At each end of a fuel cell stack, a copper current collector at up to 80 V faces an aluminium end plate that must stay dead. Your part goes between them. Both faces are flat, and the collector's body is 158 x 86 mm. From its centre, two hydrogen manifolds, 4 x 68 mm, stand at x = ±73.5, y = -6 mm, and two 4 mm guide rods pass at x = ±73.5, y = 36 mm. The collector's live tab, 16 mm wide and centred on y = 30 mm, leaves the body at x = -79 mm and crosses the end plate's rim at x = -81 mm; the nut of its cable begins at x = -85 mm. Seen from the end plate, the stack's other end is the mirror image. The end plate opens one manifold and shuts the other, so the joint also has to hold hydrogen at 50 kPa. The stack is clamped with 8.8 kN. The nominal gap is 1.0 mm, and the end plate may sit up to 0.5 mm further out. Up to 70 °C, moist. Two per stack, 120 a year.

One sheet can insulate and seal at once if it is rubber. EPDM without carbon black is a good insulator, and 1 mm of it is ample for 80 V; it also stands warm, moist hydrogen. Common black sheet can conduct: at 10⁶ Ω·cm, this one would pass about 90 mA into the end plate. So the order must ask for an electrical grade of at least 10¹⁰ Ω·cm, which passes less than 0.01 mA.

The sheet covers the collector's full 158 x 86 mm body. It has both manifold slots, because the end plate decides which one is open, and 4.2 mm holes for the guide rods. A sheet that stops there, at x = -79 mm, leaves the live tab to cross the last 2 mm of the end plate bare, only about 1 mm away from it. So the sheet has a tongue under the tab, 20 mm wide and 5 mm long, from y = 20 to 40 mm. It reaches 3 mm past the end plate's rim and 2 mm past the tab on each side, and ends 1 mm short of the cable's nut. All else in the outline is the same from left to right, so one part serves both ends: for the other end it is turned over, which brings the tongue under that tab.

The clamp force over about 13,000 mm² gives 0.68 MPa, many times the gas pressure of 0.05 MPa. That keeps the faces tight round the slots.

I take sheet of 1.2 mm for the 1.0 mm gap, so that the joint is always under pressure. A wide sheet spreads little, and what it doesn't give is within the end plate's 0.5 mm. It is cut by laser, without a die. The soot that this leaves on the edges conducts, so it is washed off before the sheet goes in.

The part in FreeCAD (millimetres):

```python
"""Insulator. Drawn free, 1.2 thick for a gap of 1.0: so wide a sheet hardly gives, and the end plate sits up to 0.2 further out."""

import FreeCAD as App
import Part
from FreeCAD import Vector

SIDES = (1, -1)
CELL = (158, 86)
ACTIVE = (134, 80)
MANIFOLD_X, MANIFOLD = 73.5, (68, 4)
MANIFOLD_Y = (MANIFOLD[0] - ACTIVE[1]) / 2
GUIDE_D = 4
GUIDE_PLAY = 0.1
GUIDES = [(s * MANIFOLD_X, 36) for s in SIDES]
INSULATOR_FREE = 1.2
TONGUE, TONGUE_Y = (5, 20), 30  # under the collector's live tab, past the end plate's rim; turned over, the sheet serves the other end


def gas_holes(x, thickness):
    """A hydrogen manifold, and over it the hole of a guide rod."""
    r = MANIFOLD[1] / 2
    top = MANIFOLD_Y + MANIFOLD[0] / 2 - r
    bottom = MANIFOLD_Y - MANIFOLD[0] / 2 + r
    slot = Part.Wire([
        Part.Arc(Vector(x + r, top, 0), Vector(x, top + r, 0), Vector(x - r, top, 0)).toShape(),
        Part.LineSegment(Vector(x - r, top, 0), Vector(x - r, bottom, 0)).toShape(),
        Part.Arc(Vector(x - r, bottom, 0), Vector(x, bottom - r, 0), Vector(x + r, bottom, 0)).toShape(),
        Part.LineSegment(Vector(x + r, bottom, 0), Vector(x + r, top, 0)).toShape(),
    ])
    manifold = Part.Face(slot).extrude(Vector(0, 0, thickness))
    guide = Part.makeCylinder(GUIDE_D / 2 + GUIDE_PLAY, thickness, Vector(x, GUIDES[0][1], 0))
    return [manifold, guide]


def cell_layer(thickness):
    """The outline of every layer of the stack."""
    layer = Part.makeBox(CELL[0], CELL[1], thickness, Vector(-CELL[0] / 2, -CELL[1] / 2, 0))
    corners = [e for e in layer.Edges if e.BoundBox.ZLength > thickness / 2]
    layer = layer.makeFillet(2, corners)
    for s in SIDES:
        for hole in gas_holes(s * MANIFOLD_X, thickness):
            layer = layer.cut(hole)
    return layer


tongue = Part.makeBox(TONGUE[0] + 1, TONGUE[1], INSULATOR_FREE,
                      Vector(-CELL[0] / 2 - TONGUE[0], TONGUE_Y - TONGUE[1] / 2, 0))
insulator = cell_layer(INSULATOR_FREE).fuse(tongue).removeSplitter()

result = insulator
Part.show(result)
```
